A small laser scanner sits on top of a robot's mast and needs a plate under it. Datum: the mast's centre; x to the right as seen from the front, y to the rear.

The mast is 148 × 48 mm, and the plate should stay inside that. Four standoffs, 8 mm high with M3 threads 6 deep, stand at x = ±56, y = ±14. The scanner's body is 58 mm square, with M3 threads 6 deep in its base at x = ±20, y = ±15; it is fitted at the bench and must come off together with the plate. Its 4 mm cable, plug already on, drops past the plate at x = −43, y = 11 into the mast. A push of 135 N may act 45 mm above the plate. 200 a year.

The standoffs lie outside the scanner's body, so a plate 134 × 44 mm reaches both sets of threads and leaves the standoff screws open from above. The scanner is screwed on from below. All eight holes are countersunk, four from each face: heads below would otherwise stand in the 8 mm gap, and those above stay flush.

The plug can't pass a small hole, so a 12 mm slot runs in from the rear edge and the cable is laid in sideways, with 4 mm clear round it.

The slot leaves a neck of 27 mm. The push twists each side of the plate with 135 × 45/2 = 3.0 N m, which at 3 mm thick is 3 × 3000/(27 × 9) = 37 MPa of shear, well within 5052. M3 × 8 screws then reach 5 mm into threads 6 deep.

It is laser-cut, then tumbled, because the cable may touch a cut edge, and powder coated.

The part in build123d (millimetres):

```python
"""Scanner plate."""

from build123d import *

SIDES = (-1, 1)
CLEAR = {3: 3.4, 4: 4.5, 5: 5.5, 6: 6.6, 8: 9}  # clearance holes, ISO 273 medium
SINK = {3: 6.9, 4: 9.2, 6: 13.5}  # countersinks, ISO 10642
PERCH_W = 134
PERCH_D = 44
PERCH_T = 3
PERCH_POST = (56, 14)
SCANNER_SCREW = (20, 15)
LEAD_AT = (-43, 11)
LEAD_SLOT = 12


def countersunk(places, top, size=6, turn=(0, 0, 0)):
    with Locations(*[Location((x, y, top), turn) for x, y in places]):
        CounterSinkHole(CLEAR[size] / 2, SINK[size] / 2, counter_sink_angle=90)


def grid(across, along, about=(0, 0)):
    """The corners of a rectangle, or the ends of a line."""
    return sorted({(about[0] + i * across / 2, about[1] + j * along / 2) for i in SIDES for j in SIDES})


PERCH_POSTS = grid(2 * PERCH_POST[0], 2 * PERCH_POST[1])
SCANNER_SCREWS = grid(2 * SCANNER_SCREW[0], 2 * SCANNER_SCREW[1])

with BuildPart() as plate:
    with BuildSketch():
        RectangleRounded(PERCH_W, PERCH_D, 3)
        with Locations((LEAD_AT[0], PERCH_D / 2)):  # the cable is laid in from the rear edge
            SlotCenterToCenter(PERCH_D - 2 * LEAD_AT[1], LEAD_SLOT, rotation=90, mode=Mode.SUBTRACT)
    extrude(amount=PERCH_T)
    countersunk(PERCH_POSTS, PERCH_T, 3)
    countersunk(SCANNER_SCREWS, 0, 3, (180, 0, 0))

result = plate.part
```
